- Outer body of a robotic mower. It floats on the chassis, 6 mm every way in plan and 6 mm up, and passes knocks and lifts to two sensing posts.
- Datum: ground under the drive axle; x forward, z up, mm.
- Mounts: x 178 and −76, y ±89; washers 30 across with their tops at z 186.5, M5 screws from below.
- Knock post: 4.5 mm ball at x 245, z 175.5; must be pushed back by knocks from ahead, after 1 mm, or from either side.
- Lift post: flat head, 22 across, x −71, z 208; held down at rest.
- Wheels: 210 diameter, y 122 to 176.
- Console and lid rise through it: x −48 to 193, y ±70.
- Station head: 114 x 23 opening in the nose, z 106.
- Bumper band outside, z 59 to 91, on four 6 mm plugs.
- It lifts the 97 N mower. Sun and rain. 20,000 a year.

This is the face of the product and it stands in the sun, so I choose ASA, moulded in a polished tool with a 3.5 mm wall. One slide forms the nose opening. The plug holes are drilled afterwards in a jig, as they point four ways.

The window leaves room round the console for the 6 mm of float, and its sides flare outward at 27 degrees. The front of each wheel arch stands 16 mm off the wheel, so a head-on knock does not bring them together.

Four long bosses take M5 inserts; the rear pair has cross gussets. The insert holes are 6.4 mm across for the insert's 8 mm length, as the usual M5 heat-set insert needs; a 6.0 mm hole would be 0.4 mm too tight for its lead end to enter squarely. The bosses are 11.6 mm across at the foot, which leaves 2.6 mm of wall round the hole. Under the nose hangs a vee-shaped rib with faces at 35 degrees. A sideways move of 6 mm still pushes the ball back by about 2.7 mm. A small cross, 6 mm wide at its tip, presses the lift post and stays on its 22 mm head wherever the shell floats.

CAD program (CadQuery, mm):

```python
"""Shell."""

import math
import cadquery as cq


def tan(degrees):
    return math.tan(math.radians(degrees))


def polar(r, degrees, about=(0, 0)):
    return about[0] + r * math.cos(math.radians(degrees)), about[1] + r * math.sin(math.radians(degrees))


def both(half):
    """The points of a left half, and their mirror images on the right."""
    return list(half) + [(p[0], -p[1], *p[2:]) for p in half[::-1] if p[1]]


def rect(length, width, at=(0, 0)):
    return [(at[0] + i * length / 2, at[1] + j * width / 2) for i, j in ((1, 1), (-1, 1), (-1, -1), (1, -1))]


WALL = 3  # mouldings in general
DRAFT = 1
SHELL_WALL = 3.5
DOME_BASE = 40  # the dome's sections stand on this level
DOME = [  # x, half width, top, fullness
    (-116, 110, 181, 3.6), (-108, 133, 198, 3.6), (-96, 151, 214, 3.6), (-78, 179, 225, 3.6), (-50, 224, 231, 3.7),
    (0, 248, 234, 3.9), (60, 234, 229, 4), (130, 196, 219, 4), (190, 178, 203, 4), (240, 173, 185, 3.8),
    (280, 161, 169, 3.5), (309, 138, 153, 3.2), (328, 108, 137, 2.9), (341, 71, 112, 2.6), (349, 35, 80, 2.4)]
SKIRT_Z = 61
SKIRT_Y, NOSE_X, NOSE_START, NOSE_FULLNESS = 179, 355, 200, 2.42
LEDGE = [(30, 8), (87, 6), (97.5, -7), (104, -42)]  # height, and how far outside the skirt
HOOD_Y, HOOD_BEVEL, HOOD_SINK = 71, 13, 16  # the raised strip down the nose
HOOD_MIDDLE = [(184, 210), (226, 201), (260, 190), (294, 176), (315, 165), (332, 151), (343, 131), (348, 106), (350, 82)]
HOOD_EDGE = [(184, 207), (226, 196), (258, 185), (290, 172), (309, 162), (325, 149), (335, 130), (339, 106), (341, 82)]
BADGE_AT, BADGE_SLOPE = (225, 0, 192), 21  # the recess for the name plate
BADGE = [(0, -53), (92, -44), (92, 44), (0, 53)]
FLANK = [(159, 80), (157, 104), (152, 143), (139, 192), (127, 221), (112, 246)]  # the side scoop's face: y, z
FLANK_SHIFT = [(14, -1), (120, 0), (210, -3), (290, -13)]  # x, and how far the face moves in y
CHEEK_TIP, CHEEK_TOP, CHEEK_SIDE, CHEEK_FOOT = (267, 142, 149), (214, 144, 163), (222, 159, 148), (203, 156, 100)
ARCH_AT, ARCH_R = (8, 101), 113.5
FENDER = [(117, 190), (121.5, 170), (126.5, 150), (134, 124), (144, 104)]  # radius about the arch, y
TAIL_EDGE = [(12, 213), (-47, 206), (-100, 194)]  # the lower edge behind the arch: x, z
WINDOW_AT, WINDOW_SLOPE, WINDOW_DRAFT = (0, 0, 231), 7.4, 27
WINDOW = [(209, 48, 4), (192, 84, 2), (-38, 87, 30), (-63, 66, 22), (-66, 0, 300)]  # left half: x, y, corner radius
WINDOW_LIP = [(225, 181), (60, 216), (-80, 211)]  # the lower edge of the window's rim
SLOT_Z, SLOT_SIZE = 106, (114, 23)  # for the station's contact head
PLUG_Z = 75
PLUG_STEM = 6
PLUG_REAR_X = 135
PLUG_FRONT_ANGLE = 42
MOUNTS = both([(178, 89), (-76, 89)])
CAP_TOP = 185
DISC_WASHER = (5.3, 30, 1.5)
POST_X = 242
ROCKER_TOP = 175.5
ROCKER_T = 4.5
ROCKER_NOSE, LOST_MOTION = 3, 1  # the shell moves this far before it meets the nose
VEE_ANGLE, VEE_HALF, VEE_WING = 35, 6, 14  # the shell's rib, which turns a knock from either side into a push on the nose
LIFT_AT = (-71, 0)
LIFT_TOP = 208


def outline(corners, r=0, grow=0, z=0):
    """A closed outline through corners (x, y) or (x, y, radius), set out by grow all round."""
    points = [cq.Vector(c[0], c[1], z) for c in corners]
    turn = math.copysign(1, sum(a.cross(b).z for a, b in zip(points, points[1:] + points[:1])))
    bends = []
    for k, p in enumerate(points):
        a, b = (p - points[k - 1]).normalized(), (points[(k + 1) % len(points)] - p).normalized()
        angle = math.atan2(a.cross(b).z, a.dot(b))
        mitre = cq.Vector(a.y + b.y, -a.x - b.x, 0).normalized() * turn
        p = p + mitre * (grow / math.cos(angle / 2))
        radius = corners[k][2] if len(corners[k]) > 2 else r
        radius = radius and max(radius + grow * turn * math.copysign(1, angle), 0.3)
        leg, rise = radius * abs(math.tan(angle / 2)), radius * (1 / math.cos(angle / 2) - 1)
        bends.append((p - a * leg, p + (b - a).normalized() * rise, p + b * leg) if radius else (p,))
    edges = []
    for bend, following in zip(bends, bends[1:] + bends[:1]):
        edges += [cq.Edge.makeThreePointArc(*bend)] if len(bend) == 3 else []
        edges.append(cq.Edge.makeLine(bend[-1], following[0]))
    return cq.Wire.assembleEdges(edges)


def drafted(corners, z0, z1, r=0, grow=0, draft=DRAFT, on=cq.Location()):
    """A block on the outline at z0 that narrows toward z1 by its draft."""
    wires = [outline(corners, r, grow, z0), outline(corners, r, grow - abs(z1 - z0) * tan(draft), z1)]
    return cq.Solid.makeLoft([w.moved(on) for w in wires], True)


def turned(profile, at=(0, 0)):
    """A profile (radius, z) revolved about the upright through at."""
    body = cq.Workplane("XZ").polyline(profile).close().revolve(360, (0, 0, 0), (0, 1, 0))
    return body.translate((at[0], at[1], 0)).val()


def peg(at, d, z0, z1, draft=0.6):
    """A round boss or hole, d across at z0, that narrows toward z1 by its draft."""
    return turned([(0, z0), (d / 2, z0), (d / 2 - abs(z1 - z0) * tan(draft), z1), (0, z1)], at)


def pair(solid):
    return [solid, solid.mirror("XZ")]


def set_in(points, depth):
    """An open curve's points, moved square to it toward its right-hand side."""
    moved = []
    for k, p in enumerate(points):
        a, b = points[max(k - 1, 0)], points[min(k + 1, len(points) - 1)]
        run = math.dist(a, b)
        moved.append((p[0] + depth * (b[1] - a[1]) / run, p[1] - depth * (b[0] - a[0]) / run))
    return moved


def closed_curve(curve, corners):
    """A smooth curve through points, closed by straight lines over corners."""
    path = [cq.Vector(p) for p in (curve[-1], *corners, curve[0])]
    spline = cq.Edge.makeSpline([cq.Vector(p) for p in curve], parameters=list(range(len(curve))))
    return cq.Wire.assembleEdges([spline, *(cq.Edge.makeLine(a, b) for a, b in zip(path, path[1:]))])


def dome(depth, stations=34, steps=24):
    spine = cq.Edge.makeSpline([cq.Vector(*row[:3]) for row in DOME])

    def point(at, angle):
        a, b = next(((a, b) for a, b in zip(DOME, DOME[1:]) if at.x <= b[0]), DOME[-2:])
        n = a[3] + (b[3] - a[3]) * (at.x - a[0]) / (b[0] - a[0])
        c, s = math.cos(angle), math.sin(angle)
        r = (abs(c) ** n + abs(s) ** n) ** (-1 / n)
        return cq.Vector(at.x, at.y * r * c, DOME_BASE + (at.z - DOME_BASE) * r * s)

    wires = []
    for k in range(stations):
        at, ahead = spine.positionAt(k / (stations - 1)), spine.tangentAt(k / (stations - 1))
        row = []
        for angle in (math.pi * i / steps for i in range(steps + 1)):
            along = point(at + ahead, angle) - point(at - ahead, angle)
            outward = (point(at, angle + 0.01) - point(at, angle - 0.01)).cross(along).normalized()
            row.append(point(at, angle) - outward * depth)
        if k in (0, stations - 1):
            row = [cq.Vector(row[steps // 2].x, p.y, p.z) for p in row]
        wires.append(closed_curve(row, []))
    return cq.Solid.makeLoft(wires)


def nose_point(angle, grow, z):
    """A point of the skirt's plan: angle 0 is the tip of the nose, 90 where the straight side begins."""
    c, s = polar(1, angle)
    r = (abs(c) ** NOSE_FULLNESS + abs(s) ** NOSE_FULLNESS) ** (-1 / NOSE_FULLNESS)
    return cq.Vector(NOSE_START + (NOSE_X - NOSE_START + grow) * r * c, (SKIRT_Y + grow) * r * s, z)


def skirt(levels, back):
    """The skirt's plan from x = back to the nose, through levels (z, how far outside the skirt)."""
    wires = []
    for z, grow in levels:
        nose = [nose_point(a, grow, z) for a in range(-90, 91, 10)]
        ends = [nose[-1], cq.Vector(back, nose[-1].y, z), cq.Vector(back, nose[0].y, z), nose[0]]
        bow = cq.Edge.makeSpline(nose, tangents=[cq.Vector(1, 0, 0), cq.Vector(-1, 0, 0)])
        wires.append(cq.Wire.assembleEdges([bow, *(cq.Edge.makeLine(a, b) for a, b in zip(ends, ends[1:]))]))
    return cq.Solid.makeLoft(wires, True)


def skirt_at(z, depth=0):
    return z, -depth - (z - SKIRT_Z) * tan(DRAFT)


def hood(depth):
    def side_profile(points, y, sink):
        curve = [(x, y, z) for x, z in set_in(points, sink)]
        return closed_curve(curve, [(points[0][0] - 10, y, points[-1][1] - 4)])

    edge = HOOD_Y - depth / 3
    crown = cq.Solid.makeLoft([side_profile(HOOD_EDGE, -edge, depth), side_profile(HOOD_MIDDLE, 0, depth), side_profile(HOOD_EDGE, edge, depth)])
    bevel = cq.Solid.makeLoft([side_profile(HOOD_EDGE, edge, depth), side_profile(HOOD_EDGE, edge + HOOD_BEVEL, depth + HOOD_SINK)], True)
    return crown.fuse(*pair(bevel))


def scoop(depth):
    """What the left side scoop takes out of the dome, between the cheek and the fender."""
    face = set_in(FLANK, -depth)
    flank = cq.Solid.makeLoft([closed_curve([(x, y + shift, z) for y, z in face], [(x, 270, face[-1][1]), (x, 270, face[0][1])]) for x, shift in FLANK_SHIFT])
    cheek = cq.Workplane("XY", origin=(120, 80, 40)).box(220, 220, 220, centered=False)
    for third, way in ((CHEEK_TIP, 1), (CHEEK_FOOT, -1)):
        top = cq.Vector(CHEEK_TOP)
        ridge = cq.Vector(CHEEK_SIDE) - top
        normal = (cq.Vector(third) - top).cross(ridge).normalized() * way
        outside = cq.Workplane(cq.Plane(top - normal * depth, ridge, normal)).rect(1000, 1000).extrude(500)
        cheek = cheek.cut(outside)
    profile = [(r - depth, y, 0) for r, y in FENDER]
    section = cq.Face.makeFromWires(closed_curve(profile, [(0, FENDER[-1][1], 0), (0, FENDER[0][1], 0)]))
    fender = cq.Solid.revolve(section, 360, cq.Vector(0, 0, 0), cq.Vector(0, 1, 0))
    fender = fender.moved(cq.Location((ARCH_AT[0], 0, ARCH_AT[1]), (0, 1, 0), 150))
    return flank.cut(cheek.val()).cut(fender)


def badge_recess(depth):
    floor = cq.Location(BADGE_AT, (0, 1, 0), BADGE_SLOPE)
    mouth = [(x + (-12 if x == 0 else 22), y + math.copysign(13, y)) for x, y in BADGE]
    wires = [outline(BADGE, 9, depth / 2, -depth), outline(mouth, 12, depth / 2, 20 - depth)]
    return cq.Solid.makeLoft([w.moved(floor) for w in wires], True)


def window(depth):
    rim = cq.Location(WINDOW_AT, (0, 1, 0), WINDOW_SLOPE)
    return drafted(both(WINDOW), 14, -26, grow=14 * tan(WINDOW_DRAFT) + depth * 1.1, draft=WINDOW_DRAFT, on=rim)


def under_window_lip():
    a, b, c = WINDOW_LIP
    side = cq.Workplane("XZ", origin=(0, 120, 0)).moveTo(*a).threePointArc(b, c)
    return side.lineTo(c[0], 150).lineTo(a[0], 150).close().extrude(240).val()


def under_shell():
    """All that lies below the shell's lower edge: skirt, wheel arch and tail."""
    front, middle, top = [polar(ARCH_R, a, ARCH_AT) for a in (3, 45, 85)]
    path = [*TAIL_EDGE, (-200, TAIL_EDGE[-1][1]), (-200, -20), (450, -20), (450, SKIRT_Z), (front[0] + 1.5, SKIRT_Z)]
    side = cq.Workplane("XZ", origin=(0, 280, 0)).moveTo(*front).threePointArc(middle, top)
    for p in path:
        side = side.lineTo(*p)
    return side.close().extrude(560).val()


def nose_slot(reach=30):
    across = cq.Location(cq.Plane.named("YZ"))
    return drafted(rect(*SLOT_SIZE, (0, SLOT_Z)), NOSE_X + reach, NOSE_X - 36, SLOT_SIZE[1] / 2 - 0.5, (reach + 14) * tan(2), 2, across)


def skin(depth):
    left, right = pair(scoop(depth))
    return (
        cq.Workplane(obj=dome(depth))
        .union(hood(depth))
        .cut(left)
        .cut(right)
        .union(skirt([(z - depth * 0.9, grow - depth / 3) for z, grow in LEDGE], ARCH_AT[0] + ARCH_R - 20))
        .intersect(skirt([skirt_at(50, depth), skirt_at(250, depth)], -130))
        .cut(badge_recess(depth))
        .val()
    )


def plug_places():
    """The four plugs on the skirt's face, z outward."""
    places = []
    up = cq.Vector(0, 0, 1)
    grow = skirt_at(PLUG_Z)[1]
    for side in (1, -1):
        a, p, b = [nose_point(side * PLUG_FRONT_ANGLE + step, grow, PLUG_Z) for step in (-1, 0, 1)]
        places.append(cq.Plane(p, up, (b - a).cross(up)))
        places.append(cq.Plane(cq.Vector(PLUG_REAR_X, side * (SKIRT_Y + grow), PLUG_Z), up, cq.Vector(0, side, 0)))
    return places


def shell_room(depth):
    return skin(depth).cut(window(depth).cut(under_window_lip()))


def gusset(at, turn, root, tip, z0, z1):
    """A rib through at, root long at z0 and tip long at z1."""
    wires = [outline(rect(root, 2.4), z=z0), outline(rect(tip, 2.4 - 2 * abs(z1 - z0) * tan(0.6)), z=z1)]
    return cq.Solid.makeLoft(wires, True).moved(cq.Location((*at, 0), (0, 0, 1), turn))


def shell_fittings():
    """Bosses for the four mounts, the vee that pushes the rocking post and the cross that holds the lift post down."""
    foot = CAP_TOP + DISC_WASHER[2]
    bosses = []
    for at in MOUNTS:
        bore = turned([(0, foot - 1), (3.2, foot - 1), (3.2, foot + 8), (3, foot + 8), (2.6, foot + 47), (0, foot + 47)], at)  # 6.4 across, for an M5 heat-set insert
        boss = peg(at, 12.6, foot + 46, foot)
        if at[0] < 0:
            boss = boss.fuse(*[gusset(at, turn, 46, 10.6, foot + 45, foot + 3) for turn in (0, 90)]).clean()
        bosses.append(boss.cut(bore))
    apex = POST_X + ROCKER_NOSE + LOST_MOTION + ROCKER_T / 2 / math.cos(math.radians(VEE_ANGLE))
    face = [(apex, 0), (apex - VEE_HALF * tan(VEE_ANGLE), VEE_HALF), (apex - VEE_HALF * tan(VEE_ANGLE), VEE_WING)]
    vee = drafted(both(face + [(x + 2.2, y) for x, y in face[::-1]]), ROCKER_TOP - 4.5, ROCKER_TOP + 14, draft=-0.6)
    return [*bosses, vee, *[gusset(LIFT_AT, turn, 14, 6, LIFT_TOP + 19, LIFT_TOP) for turn in (0, 90)]]


def shell_as_moulded():
    fittings = shell_fittings()
    return (
        cq.Workplane(obj=skin(0))
        .cut(under_shell().cut(*fittings))
        .cut(shell_room(SHELL_WALL).cut(*fittings))
        .cut(window(0))
        .cut(nose_slot())
    )


shell = shell_as_moulded()
for place in plug_places():
    shell = shell.cut(cq.Workplane(place).cylinder(4 * WALL, PLUG_STEM / 2))

result = shell
```
